Two soft-sleeved motor leads leave a robot's tilting wrist through a steel hub and bend sideways as they come out, while the hub swings ±130° at up to 120°/s; this part must keep them off the steel. The hub's bore is 62 mm across and 55 mm long, with a 1 mm chamfer at its mouth, and its outer end face is flat out to 66 mm across, where pockets for screw heads begin, with a cover 24 mm beyond that face, under which the leads must still find room to bend. The place is dry but for traces of grease, the leads press lightly, and 500 are needed a year; the part must stay in place without screws.

Rubbing under a light load calls for a smooth, slippery plastic, so I take acetal. At 500 a year it is turned from tube, with no mould to pay for.

The bush is a sleeve 32 mm long with a collar. Its outside is 62.5 mm for the 62 mm bore, and this press fit holds it without screws. A grip of only 0.08 mm would hold at room temperature, but not in the cold or for good. With each degree of cooling acetal shrinks about 0.006 mm more than the steel bore, so the 0.08 mm would be gone when the hub is 13 degrees colder, and creep would loosen it sooner. At 62.5 mm the bush goes in chilled. If the hub runs 35 degrees warm, that grip of 0.5 mm grows to 0.7 mm, creep takes about half, and 0.15 mm is left at room temperature, enough for 25 degrees of cooling. This closes the bore by 0.5 mm, which the leads can spare.

The collar, 66 mm across and 3 mm thick, stops the bush at the hub's face and covers the steel edge. A collar 65 mm across with a chamfered lower edge would have no flat seat: it would end at 64 mm across, just where the chamfer of the hub's bore ends. At 66 mm, with a sharp lower edge, the collar has a seat almost 1 mm wide. It leaves 21 mm under the cover for the leads.

The wall is 5.25 mm, so 52 mm is open before the bush is pressed in, and 51.5 mm after, for two leads to lie loose and twist.

The mouth matters most, because there the leads bend and slide. It opens in steps of growing slope from 52 to 62 mm over the last 5 mm, close to a rounded lip. The inner end is left plain, since the leads run straight there.

CAD program (CadQuery, mm):

```python
"""Lead bush."""

import cadquery as cq

TIGHT = 0.01  # a side, on a pressed shaft

TRUNNION_BORE = 62
BUSH_SEAT = TRUNNION_BORE / 2 + 25 * TIGHT  # acetal creeps, and shrinks more than the steel hub in the cold

# keeps the leads off the steel; the collar's lower edge is sharp, to seat on the hub's face
LEAD_BUSH_SECTION = [
    (BUSH_SEAT - 0.5, -32), (BUSH_SEAT, -31.5), (BUSH_SEAT, 0), (33, 0), (33, 2.5), (32.5, 3),
    (31, 3), (28.5, 2), (27, 0.5), (26, -2), (26, -32),
]

result = (
    cq.Workplane("XZ")
    .polyline(LEAD_BUSH_SECTION)
    .close()
    .revolve(360, (0, 0, 0), (0, 1, 0))
)
```
